- In a vibratory screw feeder, an electromagnet on the base pulls the bowl's carrier down 100 times a second. This part holds the moving half of the magnet's core.
- Datum: the feeder's axis, at the carrier's underside.
- Carrier: a flat round boss, 99 mm across, with M6 threads at x ±37.
- Core half: a bought laminated block, 58 x 30 x 10 mm, long side along x, to be carried centrally underneath.
- The magnet's pole face has the same 58 x 30 outline. The working gap is 0.5 mm.
- Pull: at most 320 N, which would move the springs by 0.05 mm without help from resonance, as they stand only 15 degrees off upright.
- Screw heads must stay clear of the core.
- 160 a year; dry indoor air.

The flux runs in the laminated core, so this plate only has to hold it and can be plain S235, which welds well. The core is TIG welded under it at both ends.

The plate is laser cut from 10 mm stock, 90 x 34 mm, and its two 6.6 mm holes are drilled. With 320 N in the middle between screws 74 mm apart, the bending moment is 5.9 N m and the stress 5,900 / 567 = 10 MPa. That is little for a load that comes 100 times a second.

The core ends 29 mm from the middle and an M6 head begins at 32 mm, so a key gets in. Corners of 8 mm radius bring the plate's farthest point to 46 mm, inside the boss. It is painted after welding, with its seat and the pole face masked, because paint there would change the 0.5 mm gap.

CAD program (build123d, mm):

```python
"""Armature. z = 0 is its underside, which carries the core; the carrier's underside lies at z = 10."""

from build123d import *

SIDES = (-1, 1)
X, Y, Z = Vector(1, 0, 0), Vector(0, 1, 0), Vector(0, 0, 1)
CLEAR = {3: 3.4, 4: 4.5, 5: 5.5, 6: 6.6, 8: 9, 10: 11}
ARMATURE = (90, 34, 10)
MAGNET_SCREW_X = 37
CUT = Mode.SUBTRACT
UP = (Align.CENTER, Align.CENTER, Align.MIN)


def at(x=0, y=0, z=0, up=Z, along=None):
    """A place whose z points up and whose x points along."""
    return Plane((x, y, z), x_dir=along or (Y if abs(up.X) > 0.9 else X), z_dir=up).location


def on(z, points, up=Z):
    return [at(x, y, z, up) for x, y in points]


def block(x, y, z, mode=Mode.ADD, round_by=0):
    """A block; each size is a span, or a width about zero. round_by rounds its upright edges."""
    (x0, x1), (y0, y1), (z0, z1) = (sorted(v) if isinstance(v, tuple) else (-v / 2, v / 2) for v in (x, y, z))
    with BuildSketch(Plane.XY.offset(z0)) as plan:
        with Locations(((x0 + x1) / 2, (y0 + y1) / 2)):
            RectangleRounded(x1 - x0, y1 - y0, round_by) if round_by else Rectangle(x1 - x0, y1 - y0)
    extrude(plan.sketch, z1 - z0, mode=mode)


def barrel(d, z0, z1, places=(Location(),), mode=Mode.ADD):
    with Locations(*[p * Pos(Z=z0) for p in places]):
        Cylinder(d / 2, z1 - z0, align=UP, mode=mode)


def drilled(places, d, depth):
    barrel(d, -depth, 0, places, CUT)


with BuildPart() as armature:
    block(*ARMATURE[:2], (0, ARMATURE[2]), round_by=8)
    drilled(on(ARMATURE[2], [(s * MAGNET_SCREW_X, 0) for s in SIDES]), CLEAR[6], ARMATURE[2])

result = armature.part
```
